A small motor hangs under a shelf on a robot's elbow, with its plugs and cables exposed. This guard keeps knocks and weld spatter off them. Datum: the shelf's front face, the motor's axis sideways (plus is to the left, looking forward), the motor's mounting face for height.

- Fixing: two M5 threads in the front face, 20.5 mm up, at −11.5 and +43.5 mm sideways.
- Motor: 60 mm square, axis 56.5 mm behind the front face, reaching 125 mm down.
- Plugs point to the plus side. Their leads need room to 70 mm sideways and 152 mm down.
- A bundle of leads, up to 27 mm wide, comes in from the front, centred at −70.5 mm sideways and 32.5 mm down.
- The elbow itself covers the top and part of the minus side; the rest of that side and the rear may stay open for air.
- Behind, the cover of the elbow's other motor stands 145 mm from the front face.
- It must come off without unplugging anything.
- 200 a year.

Three sides need cover: front, plus side and below. One sheet with two bends gives all three, and 200 a year would not repay a press tool. I use 2.5 mm DC01, laser cut, deburred, bent and painted; the folds stiffen it enough to hang from two screws.

The front panel carries both 5.5 mm holes. Its upper corner on the harness side is cut away, with the edge at least 7 mm below the leads, so the guard slides off forwards past them.

The side wall's inner face is 72 mm from the motor's axis and the floor's is 158 mm down, just beyond the leads. Both run 140 mm back, which takes them 52 mm past the motor and leaves 6 mm to the cover behind.

Where the two folds meet, the corner is cut out, so the bends do not tear and no weld is needed. Most of the free corners are rounded to 3 mm for the hand.

The model, in build123d:

```python
"""Elbow box.

x runs to the plus side, with the motor's axis at 66.5; y runs down, with its mounting face at -75.5;
z runs back from the front panel's outer face, so the shelf's front face is at 2.5.
"""

import math
from collections import namedtuple
from build123d import *

LEAD_IN = 0.5
EDGE_BREAK = 0.4  # chamfer on the cut edges of a dressed sheet; this one is only deburred, and drawn sharp
PITCH = {3: 0.5, 4: 0.7, 5: 0.8, 6: 1, 8: 1.25, 10: 1.5, 12: 1.75, 16: 2, 20: 2.5}
CLEAR = {3: 3.4, 4: 4.5, 5: 5.5, 6: 6.6, 8: 9, 10: 11, 12: 13.5, 16: 18, 20: 26}
BEND_K = 0.38
SHELF_Z = 86
SUB = Mode.SUBTRACT


def spot(axis, w, at=(0, 0)):
    """The point at w along an axis; at is (y, z) across X, (x, z) across Y and (x, y) across Z."""
    u, v = at[:2]
    return Vector({"X": (w, u, v), "Y": (u, w, v), "Z": (u, v, w)}[axis[-1]])


def way(side):
    return spot(side, -1 if side[0] == "-" else 1)


def seat(side, w, at=(0, 0)):
    """The plane at w that looks toward a side such as "-Y"."""
    return Plane(spot(side, w, at), (0, 1, 0) if side[-1] == "X" else (1, 0, 0), way(side))


def sketch(axis, w, corners):
    """A face across an axis from corners (u, v) or (u, v, radius)."""
    points, runs = [spot(axis, w, c) for c in corners], []
    for k, (p, c) in enumerate(zip(points, corners)):
        a, b = (points[k - 1] - p).normalized(), (points[(k + 1) % len(points)] - p).normalized()
        r, half = c[2] if len(c) > 2 else 0, math.radians(a.get_angle(b)) / 2
        runs.append([p + a * (r / math.tan(half)), p + (a + b).normalized() * (r / math.sin(half) - r), p + b * (r / math.tan(half))] if r else [p])
    edges = []
    for run, after in zip(runs, runs[1:] + runs[:1]):
        edges += [Edge.make_three_point_arc(*run)] if len(run) > 1 else []
        edges += [Edge.make_line(run[-1], after[0])] if (run[-1] - after[0]).length > 1e-6 else []
    return Face(Wire(edges))


def prism(axis, corners, w0, w1, mode=Mode.ADD):
    return extrude(sketch(axis, min(w0, w1), corners), abs(w1 - w0), dir=way(axis), mode=mode)


def barrel(axis, d, w0, w1, at=((0, 0),), mode=Mode.ADD):
    return extrude([Face(Wire.make_circle(d / 2, seat(axis, min(w0, w1), p))) for p in at], abs(w1 - w0), dir=way(axis), mode=mode)


BORES = ("bore", "seat", "pilot")


def pilot_hole(cut):
    """Diameter and full depth of the hole that is drilled first."""
    if cut.kind == "tap":
        return {8: 6.8, 12: 10.2}.get(cut.d, cut.d - PITCH[cut.d]), cut.depth + 2 * PITCH[cut.d]
    return (cut.d - 0.2, cut.depth + 0.5) if cut.kind == "ream" else (cut.d, cut.depth)


def machine(cuts):
    for cut in cuts:
        if cut.kind == "pocket":
            extrude(sketch(*cut.corners), cut.depth, dir=-cut.planes[0].z_dir, mode=SUB)
        elif cut.kind != "face":
            r = cut.d / 2
            profile = [(0, 0), *([(r + LEAD_IN, 0), (r, -LEAD_IN)] if cut.kind in ("seat", "pilot") else [(r, 0)]), (r, -cut.depth)]
            if cut.through or cut.kind in BORES:
                profile += [(0, -cut.depth)]
            else:
                d, deep = pilot_hole(cut)
                profile += [(d / 2, -cut.depth), (d / 2, -deep)] * (d < cut.d) + [(0, -deep - d / 2 * math.tan(math.radians(20)))]
            tool = Solid.revolve(sketch("Y", 0, profile), 360, Axis.Z)
            add([tool.moved(p.location) for p in cut.planes], mode=SUB)


Sheet = namedtuple("Sheet", "thick outline holes windows bends", defaults=((), (), ()))


def bend_zone(thick, angle):
    return math.radians(abs(angle)) * thick * (1 + BEND_K)


def unfolded(thick, legs, angles):
    """Where the bend lines and the end lie in the flat, for legs measured along the middle of the sheet."""
    lines, run = [], legs[0]
    for leg, angle in zip(legs[1:], angles):
        short = 1.5 * thick * math.tan(math.radians(abs(angle)) / 2) - bend_zone(thick, angle) / 2
        lines.append(run - short)
        run += leg - 2 * short
    return *lines, run


def break_edges(piece):
    chamfer([edge for face in piece.faces().filter_by(Plane.XY) for edge in face.outer_wire().edges()], EDGE_BREAK)


BOX_SCREWS = [(y, SHELF_Z + 10) for y in (55, 110)]
BOX_SHEET = 2.5
BOX_SIDE_BEND, BOX_SIDE_END = unfolded(BOX_SHEET, [140, 140], [90])
BOX_FLOOR_BEND, BOX_FLOOR_END = unfolded(BOX_SHEET, [84, 140], [90])
BOX_RELIEF = bend_zone(BOX_SHEET, 90) / 2 + 0.5
ELBOW_BOX = Sheet(BOX_SHEET, [(-18, -22, 3), (38, -22, 8), (38, -104, 3), (128, -104, 3), (128, -78, 3), (BOX_SIDE_END, -78, 3), (BOX_SIDE_END, BOX_FLOOR_BEND - BOX_RELIEF),
                              (BOX_SIDE_BEND - BOX_RELIEF, BOX_FLOOR_BEND - BOX_RELIEF), (BOX_SIDE_BEND - BOX_RELIEF, BOX_FLOOR_END), (-18, BOX_FLOOR_END, 3)],
                  [(CLEAR[5], [(y, -z) for y, z in BOX_SCREWS])],
                  bends=[((BOX_SIDE_BEND, BOX_FLOOR_BEND - BOX_RELIEF), (BOX_SIDE_BEND, -78), 90), ((-18, BOX_FLOOR_BEND), (BOX_SIDE_BEND - BOX_RELIEF, BOX_FLOOR_BEND), 90)])
sheet = ELBOW_BOX
cuts = ()
dressed = False

t = sheet.thick
with BuildPart() as piece:
    prism("Z", sheet.outline, 0, t)
    if dressed:
        break_edges(piece)
    for d, at in sheet.holes:
        barrel("Z", d, 0, t, at, SUB)
    for window in sheet.windows:
        prism("Z", window, 0, t, SUB)
    for a, b, angle in sheet.bends:
        along, zone = (Vector(b) - Vector(a)).normalized(), bend_zone(t, angle)
        out = Vector(0, 0, 1).cross(along)
        start = Plane(Vector(a) - out * (zone / 2), z_dir=out)
        hinge = Axis(start.origin + Vector(0, 0, 2 * t if angle > 0 else -t), along * math.copysign(1, angle))
        flange = split(piece.part, start.offset(zone), Keep.TOP, mode=Mode.PRIVATE)
        split(piece.part, start, Keep.BOTTOM)
        revolve([f for f in piece.faces() if all(abs(start.to_local_coords(Vector(v)).Z) < 1e-4 for v in f.vertices())], hinge, abs(angle))
        add(flange.translate(-out * zone).rotate(hinge, abs(angle)))
    machine(cuts)

result = piece.part
```
